Where an air slide stops is set by a screw in each of its fixed end plates. The slide's shock absorber runs against the screw's tip.
- Plate: aluminium, 16 mm thick, tapped M8 x 1 right through
- Tip: stands 1 mm out of the plate's inner face at full stroke, and up to 13.5 mm out when the stroke is shortened
- A lock nut 4 mm high sits on the plate's outer face at every setting
- The tip meets a hardened 3 mm plunger, then the absorber's 9.85 mm steel body; peak force 1,690 N along the axis, on every stroke
- Turned from outside the plate, beside air fittings; it may stand out 25 mm there
- Indoor machine air, -10 to 60 °C; 4,000 a year

Length follows from the two ends of the setting. At full stroke the bolt needs 1 mm inside, 16 mm in the plate and the rest outside. Screwed in by 12.5 mm, it must still fill the 4 mm nut. At 35 mm it stands out 18 mm at first and 5.5 mm at the end, enough for the nut with 1.5 mm to spare.

A small hard plunger strikes the same spot on every stroke, so the bolt is 42CrMo4 with a hardened flat tip. It is turned and threaded from bar, then nickel plated against rust. The blow gives 1,690 / 36 mm² = 47 MPa in the thread's core.

A head would get in the way of the lock nut, so the drive is a 4 mm hexagon socket in the outer end, broached 4 mm deep over a 4.1 mm pilot hole. Both ends are chamfered 0.7 mm to start the thread. One turn moves the stop by 1 mm.

CAD program (build123d, mm):

```python
"""Adjusting bolt. The hardened tip lies at z = 0, the socket at the top."""

import math
from build123d import *

M8_FINE = (8, 1, 7)
DRILL_POINT = 140
BOLT_L = 35
BOLT_CHAMFER = 0.7
BOLT_KEY = 4
BOLT_SOCKET = 4
BOLT_PILOT = (4.1, 5)  # diameter and depth
UP = (Align.CENTER, Align.CENTER, Align.MIN)


def point(d, angle=DRILL_POINT):
    """Length of a drill's point."""
    return d / 2 / math.tan(math.radians(angle / 2))


def mouth(origin, inward):
    """The place of a hole: z runs into the metal."""
    return Plane(origin, z_dir=inward).location


def turned(*outline):
    """A body of revolution about z through the points (radius, z)."""
    with BuildPart() as body:
        with BuildSketch(Plane.XZ):
            Polygon(*outline, align=None)
        revolve(axis=Axis.Z)
    return body.part


pilot = turned((0, 0), (BOLT_PILOT[0] / 2, 0), (BOLT_PILOT[0] / 2, BOLT_PILOT[1]), (0, BOLT_PILOT[1] + point(BOLT_PILOT[0])))
with BuildPart() as bolt:
    Cylinder(M8_FINE[0] / 2, BOLT_L, align=UP)
    chamfer(bolt.edges().filter_by(GeomType.CIRCLE), BOLT_CHAMFER)
    with Locations(mouth((0, 0, BOLT_L), (0, 0, -1))):
        add(pilot, mode=Mode.SUBTRACT)
    with BuildSketch(Plane.XY.offset(BOLT_L)):
        RegularPolygon(BOLT_KEY / 2, 6, major_radius=False)
    extrude(amount=-BOLT_SOCKET, mode=Mode.SUBTRACT)

result = bolt.part
```
